This panel carries a furnace's controls behind a window in its base. For service it must come out forward, wires attached, after two screws in the base's left side are undone.

Datum: window centre, in the plane of the panel's face; x right, y up.
- Window 468 × 113, corner radius 10.
- Right end: two keepers at y = ±28 leave a slot 1.9 mm wide behind the window's rim, from x = 234 to 246, relieved for a 5° swing.
- Left end: M4 screws along x at y = ±28, 12 mm behind the face, through bosses that end at x = -233.2.
- Two controllers: fronts 96 square, bodies 92, clips behind 100.
- Two lamps, start, stop and selector: 22 mm barrels, 30 mm nuts.
- One nine-pin data socket.
- A push of 30 N anywhere; an earth connection.
- 60 a year.

Two screws at one end can hold the panel only if the other end hooks in. So the right end has a flat tongue, 80 mm wide, that reaches 6 mm past the window's edge into the keepers. Its 1.5 mm sheet has 0.4 mm of play there, part of which the powder takes. The left end has a lip with two pressed-in M4 nuts.

The panel is laser-cut and bent from DC01 and coated black, its earth point masked. At 466.4 × 111.4 mm it passes the window with 0.8 mm on each side.

The controllers' 92.4 mm cut-outs leave only 15.5 mm of sheet above them and 3.5 mm below. A 20 mm lip along the top keeps the panel stiff across them. Below them a lip is impossible: the 100 mm clips reach 0.3 mm past the panel's lower edge. The lower lip therefore starts at x = 10, clear of the second clip, and runs under the buttons.

The model, in build123d:

```python
"""Control panel. z = 0 on its face. Two screws in the base's left side free it: it swings about its tongue and comes out through the window with its wires on"""

from build123d import *

BASE_T = 1.5
CLINCH_HOLE = {3: 4.2, 4: 5.4, 6: 8.7}
WINDOW_W = 468
WINDOW_H = 113
WINDOW_R = 10
PANEL_GAP, PANEL_LIP, PANEL_TONGUE, PANEL_END_W, PANEL_HOLD_YS = 0.8, 20, 6, 80, (-28, 28)
PANEL_W, PANEL_H, LOWER_LIP_X, PANEL_NUT_DEEP = WINDOW_W - 2 * PANEL_GAP, WINDOW_H - 2 * PANEL_GAP, 10, 12
CONTROLLERS = [(-172, -6), (-47, -6)]
METER_CUT = 92.4
DEVICE_HOLE = 22.5  # IEC 60947-5-1
LAMPS = [(148, 28), (189, 28)]
START, STOP, SELECTOR = (127.5, -28), (168.5, -28), (209.5, -28)
DATA_PORT, DSUB_CUT, DSUB_SCREWS = (66, -37), (19.6, 11.2), 25  # D-sub 9, IEC 60807-3
PANEL_BOND_X = 50
CUT = Mode.SUBTRACT
X = Vector(1, 0, 0)
Z = Vector(0, 0, 1)


def sheet_section(plane, points, t, r, blends=()):
    """Section of a bent sheet: the metal lies left of the line through the points; r is the inside radius, but for the blends (point, radius)."""
    line = [Vector(p) for p in points]
    ways = [(b - a).normalized() for a, b in zip(line, line[1:])]
    pairs = list(zip([ways[0], *ways], [*ways, ways[-1]]))
    other = [p + Z.cross(a + b) * (t / (1 + a.dot(b))) for p, (a, b) in zip(line, pairs)]
    with BuildSketch(plane) as section:
        Polygon(*line, *reversed(other), align=None)
        for point, p, q, (a, b) in list(zip(points, line, other, pairs))[1:-1]:
            inner, outer = (q, p) if a.cross(b).Z > 0 else (p, q)
            radius = dict(blends).get(point, r)
            fillet(section.vertices().sort_by_distance(inner)[0], radius)
            fillet(section.vertices().sort_by_distance(outer)[0], radius + t)
    return section.sketch


def holes(plane, places, d, depth):
    """Holes that reach depth to both sides of the plane."""
    with BuildSketch(plane) as pattern:
        with Locations(*places):
            Circle(d / 2)
    extrude(pattern.sketch, depth, both=True, mode=CUT)


def panel_lip(edge, start, end):
    """A lip along the panel's edge at +y, from x = start to end."""
    with BuildPart() as lip:
        extrude(sheet_section(Plane.YZ.offset(start), [(edge, -PANEL_LIP), (edge, 0), (edge - 3 * BASE_T, 0)], BASE_T, BASE_T), end - start, dir=X)
    return lip.part


straight = WINDOW_W / 2 - WINDOW_R - PANEL_LIP
lips = [(0, PANEL_H / 2, -straight, straight), (180, PANEL_H / 2, -straight, -LOWER_LIP_X), (90, PANEL_W / 2, -PANEL_END_W / 2, PANEL_END_W / 2)]
with BuildPart() as panel:
    with BuildSketch():
        RectangleRounded(PANEL_W, PANEL_H, WINDOW_R - PANEL_GAP)
        with Locations((WINDOW_W / 2, 0)):
            Rectangle(2 * PANEL_TONGUE, PANEL_END_W)
        for turn, edge, start, end in lips:  # room for the bends, with a relief at each end
            with Locations(Rot(0, 0, turn) * Pos((start + end) / 2, edge)):
                Rectangle(end - start + 2 * BASE_T, 5 * BASE_T, mode=CUT)
    extrude(amount=-BASE_T)
    for turn, *lip in lips:
        add(panel_lip(*lip), rotation=(0, 0, turn))
    with BuildSketch():
        with Locations(*CONTROLLERS):
            Rectangle(METER_CUT, METER_CUT)
        with Locations(*LAMPS, START, STOP, SELECTOR):
            Circle(DEVICE_HOLE / 2)
        with Locations(DATA_PORT):
            RectangleRounded(*DSUB_CUT, 2)
            with GridLocations(DSUB_SCREWS, 0, 2, 1):
                Circle(3.1 / 2)
    extrude(amount=-BASE_T, mode=CUT)
    holes(Plane.YZ.offset(-PANEL_W / 2), [(y, -PANEL_NUT_DEEP) for y in PANEL_HOLD_YS], CLINCH_HOLE[4], BASE_T)
    holes(Plane.XZ.offset(-PANEL_H / 2), [(PANEL_BOND_X, -PANEL_NUT_DEEP)], 4, BASE_T)

result = panel.part
```
